A hand-worked teaching arm of 0.9 kg stands unclamped on a school desk on six of these, and pupils push its levers with up to about 32 N sideways, so each should grip the desk as well as the weight allows. Each goes on a flat round pad on the underside, 7.9 to 9.2 mm across; four of the six pads have a 3.4 mm hole in the middle, and the lowest screw heads nearby stop 0.3 mm above the level of the pads. Pupils fit them without wet glue, and 300,000 are needed a year.

Grip on a smooth desk asks for rubber. At a friction of 0.6 to 0.8, the arm's 8.8 N of weight holds 5 to 7 N sideways, whatever the area of the soles. That is far less than the 32 N push, so a hand must steady the deck for any stroke that takes more than 5 N, and a larger sole would not change that.

I therefore size it to the pads. A disc of 8.5 mm covers the smallest pad with 0.3 mm over all round and stays inside the largest. The screw heads already clear the pads' level, so 1 mm of thickness is enough to keep them off the desk.

A plain disc with no features can be cut from self-adhesive NBR strip on a steel-rule die. That needs no mould, and the backing gives pupils a clean way to fit it.

CAD program (CadQuery, mm):

```python
"""Sole."""

import cadquery as cq

SOLE_D, SOLE_THICK = 8.5, 1  # self-adhesive rubber; z = 0 is the face that sticks to the pad, and z runs down to the desk

result = cq.Workplane("XY").circle(SOLE_D / 2).extrude(SOLE_THICK)
```
